In a gas-sensing head, sampled air enters through a screwed port in one wall and leaves through another. Behind each port we need a block that holds it and turns the flow upward into a hose.

Measure from the head's floor and from your part's face toward the wall. The port's M10 shank comes through the wall 20 mm above the floor and reaches 8.3 mm past your face. The hose barb has an M5 thread 5 mm long and points up. The floor is 10 mm plate with two countersunk M4 × 16 screws from below, 13 mm in from the face and 5.5 mm either side of the port. A foam seal runs along the wall on the floor, 4.2 mm wide and 6 mm high. On one side a post begins 11.5 mm from the port's axis.

Flow is 0.5 L/min, at 0.05 bar, sometimes corrosive. Yearly quantity 120.

The block is an elbow with three sets of threads, so a piece of 6061 flat bar does it: sawn, rebated, tapped and anodised against the gases. It measures 20 × 22 × 32 mm, and its half width of 10 mm stays 1.5 mm off the post.

The M10 thread enters the face at 20 mm height and is 10 mm deep. Its core hole runs on to 14.5 mm. The M5 barb hole comes down from the top, 12 mm behind the face, and its core breaks into the M10 core. That makes the gas passage without a plug. Both fittings are set with thread sealant.

The two M4 threads from below are blind and end more than 4 mm under the M10 thread, so no gas leaks to the floor. A rebate 4.5 mm deep and 6.5 mm high lets the foam seal run through unbroken.

The model, in build123d:

```python
"""Port block. Its face lies on Y = 0."""

import math
from build123d import *

FOAM_GAP = 4.2
PORT_BLOCK, PORT_BARB_Y, PORT_SCREWS = (20, 22, 32), 12, [(-5.5, 13), (5.5, 13)]  # each port screws through the wall into one
HEAD_BASE_T = 10
OVER_SEAL = 6.5
PORT_AT = (34, 30)
X, Y, Z = Vector(1, 0, 0), Vector(0, 1, 0), Vector(0, 0, 1)
PITCH = {3: 0.5, 4: 0.7, 5: 0.8, 6: 1, 8: 1.25, 10: 1.5, 12: 1.75, 16: 2}  # ISO coarse threads


def at(point, z=Z, x=None):
    """A place whose own Z looks along z."""
    z = Vector(z)
    return Plane(Vector(point), x_dir=x or (X if abs(z.normalized().X) < 0.5 else Z if abs(z.Z) < 1e-6 else Y), z_dir=z).location


def drilled(d, depth):
    """A plain hole down from each open location."""
    with Locations((0, 0, 0.6 - depth / 2 - 0.3)):
        Cylinder(d / 2, depth + 0.6, mode=Mode.SUBTRACT)


def blind(d, depth):
    """A drilled hole that ends in the drill's point."""
    drilled(d, depth)
    with Locations((0, 0, -depth)):
        Cone(0, d / 2, d / 2 * math.tan(math.radians(31)), align=(Align.CENTER, Align.CENTER, Align.MAX), mode=Mode.SUBTRACT)


def tapped(d, depth, spare=3):
    """A blind tapped hole: the thread, and spare pitches of core hole under it."""
    drilled(d, depth)
    blind(d - PITCH[d], depth + spare * PITCH[d])


def block(x0, x1, y0, y1, z0, z1, mode=Mode.ADD):
    with Locations((x0, y0, z0)):
        Box(x1 - x0, y1 - y0, z1 - z0, align=Align.MIN, mode=mode)


HOME = Location()


def on(place, points, z=0, way=1):
    """Places at those points of a place's XY plane, at height z, looking up or down."""
    return [place * at(Vector(p) + Z * z, Z * way) for p in points]


wide, deep, high = PORT_BLOCK
with BuildPart() as port:
    block(-wide / 2, wide / 2, 0, deep, 0, high)
    block(-wide / 2, wide / 2, 0, FOAM_GAP + 0.3, 0, OVER_SEAL, Mode.SUBTRACT)
    with Locations(at((0, 0, PORT_AT[1] - HEAD_BASE_T), -Y)):
        tapped(10, 10)
    with Locations((0, PORT_BARB_Y, high)):
        tapped(5, 6, spare=4)
    with Locations(*on(HOME, PORT_SCREWS, 0, -1)):
        tapped(4, 7.5)

result = port.part
```
